- Spacer post between the lower and upper deck of a 610 g quadcopter, at nose and tail.
- The decks' facing surfaces must be 25 mm apart.
- At each end an M3 screw comes through the deck on the post's axis and enters by 5.5 mm.
- At the nose, the face of an upright plate stands 4 mm from that axis.
- At the tail, the side of the radio receiver stands 3.6 mm from the axis of one post, from 1 to 16 mm above the lower deck.
- Load: eight posts share the 14 N of a flight pack at full thrust. Crashes add knocks from the side, and the screws are taken out and put back often.
- Dry air, 5 to 35 °C.
- 8,000 a year.

The working load is about 2 N, so the threads decide this part. They must stand repeated use, which speaks for metal over a moulded post. Aluminium 6061-T6 keeps it light, and a round post with a thread at each end is plain turning work from bar.

I take 6 mm diameter, which leaves 1 mm to the plate at the nose and 0.6 mm to the receiver at the tail. The length is the 25 mm of the deck gap. A 2.5 mm hole runs right through and is tapped M3 for 7.5 mm from both ends, 2 mm more than the screws reach.

Between two 5 mm collars the post narrows in an arc to 4.6 mm, which saves about 0.3 g. The waist still has π/4 x (4.6² - 2.5²) = 11.7 mm² of metal. The collars keep the full 6 mm seat on the decks, less a 0.3 mm chamfer.

A smooth round post can turn with a screw and loosen the one at its other end. So the top collar has a straight knurl from 1 to 4 mm below its end, to hold the post by with fingers, or with pliers if a screw is tight. Its 24 grooves are 0.28 mm deep and its ridges stay within the 6 mm diameter, which keeps the 1 mm to the plate at the nose. The knurled end goes up: there the grip begins 21 mm above the lower deck, 5 mm clear of the receiver's top.

CAD program (CadQuery, mm):

```python
"""Long standoff."""

import math

import cadquery as cq

LONG_POST, POST_D = 25, 6
POST_WAIST, POST_COLLAR = 4.6, 5
POST_KNURL = (1, 4)  # from the top end: a grip for tightening
KNURL_GROOVES, KNURL_CUT = 24, 0.4  # each groove is cut by a square on its corner, 0.28 deep
POST_THREAD, POST_CORE, POST_CHAMFER = 7.5, 2.5, 0.3
M3 = 3
length = LONG_POST

post = (
    cq.Workplane("XZ")
    .lineTo(POST_D / 2 - POST_CHAMFER, 0)
    .lineTo(POST_D / 2, POST_CHAMFER)
    .lineTo(POST_D / 2, POST_COLLAR)
    .threePointArc((POST_WAIST / 2, length / 2), (POST_D / 2, length - POST_COLLAR))
    .lineTo(POST_D / 2, length - POST_CHAMFER)
    .lineTo(POST_D / 2 - POST_CHAMFER, length)
    .lineTo(0, length)
    .close()
    .revolve(360, (0, 0, 0), (0, 1, 0))
)
post = post.faces(">Z").workplane(origin=(0, 0, 0)).hole(POST_CORE)
for end in ("<Z", ">Z"):
    post = post.faces(end).workplane(origin=(0, 0, 0)).hole(M3, POST_THREAD)

knurl = (
    cq.Workplane("XY")
    .workplane(offset=length - POST_KNURL[1])
    .polarArray(POST_D / 2, 0, 360, KNURL_GROOVES)
    .polygon(4, KNURL_CUT * math.sqrt(2))
    .extrude(POST_KNURL[1] - POST_KNURL[0])
)

result = post.cut(knurl)
```
